A floor-cleaning robot rests its nose on a small trailing caster. This part is the upright pivot that joins the caster's fork to the chassis and lets it swivel endlessly.

Heights are from the bottom of the fork's hole.
- Fork, acetal: blind hole 3.96 mm across, up to 6.1 mm. The stem turns with the fork.
- Chassis: sintered bush, 4 mm bore, from 6.2 to 14.2 mm; above it a boss with a 4.6 mm hole ends at 15.8 mm.
- Free room above the boss: up to 20 mm.
- The fork must not drop out when the robot is lifted.
- Worst load, at a sill: 33 N upward, 8 mm behind the axis, with 27 N backward, 21 mm below the bush.
- Wet floors, hair and grit.
- 50,000 a year.

Both loads bend the stem the same way at the bush's lower end: 33 × 8 + 27 × 21 = 831 N·mm. A 3.96 mm pin has a section modulus of 6.1 mm³, so it sees 136 MPa, which 304 stainless bears. It also stands the wet floor.

The 3.96 mm diameter leaves 0.04 mm to turn in the bush. The lowest 6 mm are knurled to 4.01 mm and pressed into the fork's 3.96 mm hole, so fork and stem turn as one.

A DIN 6799 clip above the boss holds the fork up. Its groove is 3.2 mm across and runs from 16 to 16.7 mm: 0.2 mm above the boss, and wide enough for the 0.6 mm clip. The stem ends at 18 mm, which leaves a 1.3 mm shoulder over the groove.

Heading from wire, with knurl and groove rolled, wastes almost no metal. Both ends have a 0.3 mm lead-in for assembly.

The part in OpenSCAD (millimetres):

```openscad
// Caster stem. Knurled into the fork, with a groove for its clip

$fn = 96;

KNURL = 0.05;
STEM_L = 18;
STEM_D = 3.96;
STEM_GRIP = 6;
STEM_GROOVE = [3.2, 16, 16.7];  // diameter, start, end
LEAD = 0.3;

// A section of (radius, z) points, revolved about an upright axis.
module stem() {
    grip_r = (STEM_D + KNURL) / 2;
    r = STEM_D / 2;
    groove_r = STEM_GROOVE[0] / 2;

    rotate_extrude()
        polygon([
            [0, 0],
            [grip_r - LEAD, 0],
            [grip_r, LEAD],
            [grip_r, STEM_GRIP],
            [r, STEM_GRIP],
            [r, STEM_GROOVE[1]],
            [groove_r, STEM_GROOVE[1]],
            [groove_r, STEM_GROOVE[2]],
            [r, STEM_GROOVE[2]],
            [r, STEM_L - LEAD],
            [r - LEAD, STEM_L],
            [0, STEM_L],
        ]);
}

stem();
```
